Design the side member that ties the machine's lifting hood to its hinge; 400 a year, one at each side. Measure y back from the hood's front face and z up from its lower edge.

- The front skin is 1.5 thick, upright to z = 669, then slopes back to the top at y = 64. A flange runs on to y = 96, its underside at z = 699.
- The top sheet's underside is at z = 700.5.
- The hinge bar fills y 577 to 607, z 694.5 to 700.5. The hinge axis is at y = 609, z = 711.
- A gas spring's M6 stud screws in at y = 166, z = 662, and pushes with up to 390 N. The hinge reaction reaches 400 N.

Keep clear of a cross tube (y 111 to 141, top at z = 638.5) and a spring hanger (y 451 to 491, top at z = 652). Sideways, the window ends 390 mm from the machine's middle and the frame begins at 400.

Only 10 mm is free between window and frame, so this is a flat plate on edge: 6 mm mild steel, leaving 2 mm each side. Laser-cutting gives the whole L in one pass, and the plate is thick enough to tap M6 for the spring's stud.

The upright leg follows the front skin and the top leg runs back to the hinge bar, which sits in a notch 30 x 6 mm. Both are welded. A step at the front of the top leg leaves 2 mm under the skin's flange.

The top leg is 58 mm deep at the stud, which puts its lower edge 4 mm above the cross tube. Further back it rises and clears the hanger by 7 mm. Its weakest section is at the notch, about 26 mm deep. There 400 N acting 45 mm away makes 18 N m; over 6 x 26² / 6 = 676 mm³ that is 27 MPa. The upright leg tapers to 14.5 mm at its foot, and the inner corners are rounded.

The part in CadQuery (millimetres):

```python
"""Hood arm. An L inside each end of the hood, welded to its front and to the hinge bar."""

import cadquery as cq
from cadquery.selectors import NearestToPointSelector

DEPTH = 1512
HEIGHT = 1640
SHEET = 1.5
SKIN_Y = DEPTH / 2
HINGE_Y = -147
HOOD_BOTTOM = 938
HOOD_BROW = 1607
HOOD_TOP_Y = -690
HOOD_LAP = 30
HOOD_ARM_T = 6
STRUT_HEAD = (-590, 1600)


def corner(y, z):
    """Selects the corner (y, z) of the profile."""
    return NearestToPointSelector((y, z, 0))


brow, top, lap, back = HOOD_BROW - HOOD_BOTTOM, HEIGHT - SHEET - HOOD_BOTTOM, HOOD_TOP_Y + SKIN_Y, HINGE_Y + SKIN_Y - 2

profile = (
    cq.Sketch()
    .polygon([
        (SHEET, 40),
        (SHEET, brow - 3),
        (lap, top - SHEET - 2),
        (lap + HOOD_LAP + 3, top - SHEET - 2),
        (lap + HOOD_LAP + 3, top),
        (back - 30, top),
        (back - 30, top - 6),
        (back, top - 6),
        (back, top - 30),
        (220, top - 58),
        (lap, top - 58),
        (lap - 14, brow - 190),
        (16, 40),
        (SHEET, 40),
    ])
    .vertices(corner(back, top - 30)).fillet(5).reset()
    .vertices(corner(220, top - 58) + corner(lap - 14, brow - 190)).fillet(30).reset()
    .vertices(corner(lap, top - 58)).fillet(12).reset()
    .vertices(corner(16, 40)).fillet(3).reset()
    .push([(STRUT_HEAD[0] + SKIN_Y, STRUT_HEAD[1] - HOOD_BOTTOM)]).circle(6 / 2, mode="s").reset()
)

result = cq.Workplane("YZ", origin=(-HOOD_ARM_T / 2, 0, 0)).placeSketch(profile).extrude(HOOD_ARM_T)
```
